A solar panel tilts between two upright plates on a turntable. This one holds the tilt servo. The datum is the middle of its foot line on the turntable's top, with x toward the rear and y up.

- Foot: a mortise 14.25 x 3.25 mm in a 3 mm plate.
- Two cross rails meet it at x = ±8.5 mm, with tenons 3 mm thick and 8 mm high, centred at y = 7 mm.
- Servo axis at (-5, 38) mm. The case, 22.2 x 11.8 mm, is centred 5.2 mm below the axis, long side upright. Ear holes are 28 mm apart, for 2.5 mm screws. The servo enters from the inner side and must be removable.
- The panel's flat back swings 17 mm from the axis, from upright to flat and 9 degrees past either end, without touching. Its lower edge lies 30 mm from the axis along the panel.
- Stall torque 176 N mm. Indoors. 3,000 a year.

The swinging panel sets the outline. The plate ends 52 mm up, 14 mm above the axis, so the flat panel passes 3 mm over it. A square front corner would come within 0.1 mm of the panel's back on the way. A 5 mm radius opens that to 1.9 mm.

It is 3 mm plywood, laser cut, 29 mm wide. That leaves 3.3 mm of wood in front of the servo window and 3.8 mm above the upper screw slot. The window is 23 x 12.3 mm for an easy fit. Its 2.7 mm screw slots open into it, and the screws go in from outside, so no glue joint is disturbed.

At stall the ear screws share 176 / 28 = 6.3 N each way. The 14 mm tenon and two rail mortises, 3.25 x 8.25 mm, tie the plate to turntable and rails.

The model, in CadQuery:

```python
"""Servo upright."""

import cadquery as cq

T, PLAY, CORNER = 3, 0.25, 5
SERVO_HOLE = 2.7
UPRIGHT_W = 29
UPRIGHT_H, UPRIGHT_TENON = 52, 14
AXIS_Y, AXIS_H = -5, 38                 # tilt axis, from the middle of the turntable's top
RAIL_H, RAIL_Y, RAIL_TENON = 14, 8.5, 8
CASE_X = 5.2
EAR_PITCH = 28
WINDOW_L, WINDOW_W = 23, 12.3


def servo_seat():
    """Window and screw slots, with the case hanging toward -y from the spline."""
    seat = cq.Workplane("XY").center(0, -CASE_X)
    window = seat.rect(WINDOW_W, WINDOW_L).extrude(T)
    slots = seat.slot2D(EAR_PITCH + SERVO_HOLE, SERVO_HOLE, 90).extrude(T)
    return window.union(slots)


def upright_blank():
    blank = (
        cq.Workplane("XY")
        .box(UPRIGHT_W, UPRIGHT_H, T, centered=(True, False, False))
        .edges("|Z and >Y")
        .fillet(CORNER)
    )
    tenon = cq.Workplane("XY").rect(UPRIGHT_TENON, 2 * T).extrude(T)
    mortises = (
        cq.Workplane("XY")
        .pushPoints([(-RAIL_Y, RAIL_H / 2), (RAIL_Y, RAIL_H / 2)])
        .rect(T + PLAY, RAIL_TENON + PLAY)
        .extrude(T)
    )
    return blank.union(tenon).cut(mortises)


result = upright_blank().cut(servo_seat().translate((AXIS_Y, AXIS_H, 0)))
```
